- This piece slides under a plastic fuse block and locks it to a 35 mm rail. A screwdriver at the block's end draws it back.
- Datum, in mm: the block's middle and underside. The rail's edge lies 17.3 to 17.7 out; its 1 thick lip has its top 3.3 up.
- Carried by two ledges, tops 4.0 up, 17.7 to 20.5 out, starting 6.2 either side of centre. Side walls at 8.2; bosses overhead at 5.9.
- Outward stops: two ribs 22.5 out, from 6.9 off centre to the walls.
- A fixed peg, 4 wide, 26.5 to 27.9 out, ends 1.3 up. A 4 diameter spring, 8 long when fitted, pushes from it toward the rail.
- A crossbar 1.3 high lies 41.2 to 43.2 out. The end wall's opening, just inside it, is 8.4 wide and has its top 6.1 up.
- Loads: 112 N lifting the block; 200 N against the stops.
- It must stay in when off the rail.
- 200,000 a year; no side cores.

The lifting load should reach the ledges without passing through the spring. So the nose, 1.05 mm deep behind the lip, shares one rigid body with two wings that lie over the ledges. The wings are 1.7 mm thick and also meet the stop ribs after 2.2 mm of travel, which clears the nose from the rail. At 200 N they bear at 200 / (2 x 1.06 x 1.7) = about 55 MPa.

The nose's underside slopes, so pressing the block down cams the latch back.

To keep the piece in, a tongue 1 mm thick and 9.5 mm long carries a barb that snaps behind the peg. It bends 0.6 mm, a strain of 1.5 x 0.6 / 9.5² = 1.0%, which suits tough glass-filled PA6.

The spring's room and the screwdriver's pocket in the tail open upward, and the tongue is cut free by a through slit. A straight-pull injection mould therefore makes it all. The tail passes 0.2 mm above the crossbar.

The model, in OpenSCAD:

```openscad
// Rail latch. Sliding catch, drawn in the base's frame. Its heel presses on the rail's edge,
// its nose lies behind the lip, and its wings rest on the ledges.

$fn = 96;
eps = 0.01;

WIDTH = 20;
DRAFT = 0.5;
FLOOR = 1.4;
WEB = 1.3;
EDGE_R = 0.3;
ROOF = 3.3;
BOSS_Z = 5.9;
RAIL_RECESS = 35.4;  // DIN foot for the IEC 60715 rail 35 x 7.5
RAIL_SLOT = 1.15;
LEDGE_X = 6.2;
LEDGE_Y = 20.5;
LEDGE_Z = 4;
STIRRUP_Y = 41.2;
PEG_T = 1.4;
LATCH_W = 8;
LATCH_END = 44;
LATCH_FLOOR = 1;
LATCH_PLAY = 0.2;
LATCH_TRAVEL = 2.2;
HEEL_IN = 0.75;
NOSE_L = 1.05;
NOSE_TIP = 0.3;
LEAD_IN = 1.7;
WING_X = 7.95;
TONGUE_W = 2.4;
TONGUE_L = 9.5;
BARB_H = 0.9;
BARB_L = 1.7;
SLIT = 1;
SPRING_Y = 18.5;
SPRING_D = 4;
SPRING_L = 8;
CLIP_Y = 14.3;
RAIL_Y = RAIL_RECESS / 2;
SEAT_Z = ROOF - RAIL_SLOT;
HEEL_Y = RAIL_Y - HEEL_IN;
PEG_Y = SPRING_Y + SPRING_L;
TONGUE_Y = PEG_Y + PEG_T;
POCKET_X = SPRING_D / 2 + LATCH_PLAY;
WING_Y = LEDGE_Y - LATCH_PLAY;
TAIL_Y = STIRRUP_Y - LATCH_TRAVEL - LATCH_PLAY;

tip = HEEL_Y - NOSE_L;
nose_x = LEDGE_X - LATCH_PLAY;
tail_z = WEB + LATCH_PLAY;

// A hanging rectangle, drawn at the top, which narrows downward by the draft.
module slab(x0, x1, y0, y1, top, bottom, draft = DRAFT) {
    h = top - bottom;
    d = 2 * h * tan(draft);
    w = x1 - x0;
    l = y1 - y0;
    translate([(x0 + x1) / 2, (y0 + y1) / 2, bottom])
        linear_extrude(height = h, scale = [w / (w - d), l / (l - d)])
            square([w - d, l - d], center = true);
}

// A convex cutter for a hanging body, drawn at the top, which widens downward by the draft.
module notch(points, top, bottom, draft = DRAFT) {
    h = top - bottom + 2 * eps;
    hull()
        for (p = points)
            translate([p[0], p[1], bottom - eps])
                cylinder(h = h, r1 = h * tan(draft), r2 = 0);
}

// The latch's rooms that open upward: over the nose, for the spring, round the tongue, and for a screwdriver.
module latch_pockets() {
    root = TONGUE_Y + TONGUE_L;
    top = BOSS_Z + eps;
    slab(-WIDTH / 2, WIDTH / 2, CLIP_Y, HEEL_Y, top, SEAT_Z);
    slab(-POCKET_X, POCKET_X, SPRING_Y, root, top, LATCH_FLOOR);
    difference() {
        slab(-POCKET_X, POCKET_X, TONGUE_Y - SLIT, root, top, -eps);
        notch([
            [-TONGUE_W / 2, TONGUE_Y], [TONGUE_W / 2, TONGUE_Y],
            [TONGUE_W / 2, root + 1], [-TONGUE_W / 2, root + 1]
        ], top, -eps);
    }
    slab(WEB - LATCH_W / 2, LATCH_W / 2 - WEB, TAIL_Y, LATCH_END - FLOOR, top, WEB + LATCH_PLAY + LATCH_FLOOR);
}

// The nose's wide plate, which steps in to the narrow shank.
module plate() {
    difference() {
        slab(-nose_x, nose_x, CLIP_Y, LATCH_END, BOSS_Z, -eps);
        for (side = [0, 1])
            mirror([side, 0, 0])
                notch([
                    [LATCH_W / 2, WING_Y + 1],
                    [2 * nose_x - LATCH_W / 2, WING_Y - 1],
                    [2 * nose_x - LATCH_W / 2, LATCH_END + 1],
                    [LATCH_W / 2, LATCH_END + 1]
                ], BOSS_Z, -eps);
    }
}

module latch() {
    difference() {
        intersection() {
            union() {
                plate();
                slab(-WING_X, WING_X, tip, WING_Y, BOSS_Z, LEDGE_Z + LATCH_PLAY);
            }
            rotate([90, 0, 90])
                linear_extrude(height = 2 * WIDTH, center = true)
                    polygon([
                        [tip, SEAT_Z - NOSE_TIP], [tip + LEAD_IN, 0], [TAIL_Y, 0], [TAIL_Y, tail_z],
                        [LATCH_END + eps, tail_z], [LATCH_END + eps, BOSS_Z + eps], [tip, BOSS_Z + eps]
                    ]);
        }
        latch_pockets();
    }

    // The tongue's barb snaps behind the base's peg and keeps the latch in
    translate([0, TONGUE_Y, LATCH_FLOOR])
        rotate([90, 0, 90])
            linear_extrude(height = TONGUE_W, center = true)
                polygon([[0, -eps], [BARB_L, -eps], [BARB_L, 0], [EDGE_R, BARB_H], [0, BARB_H]]);
}

latch();
```
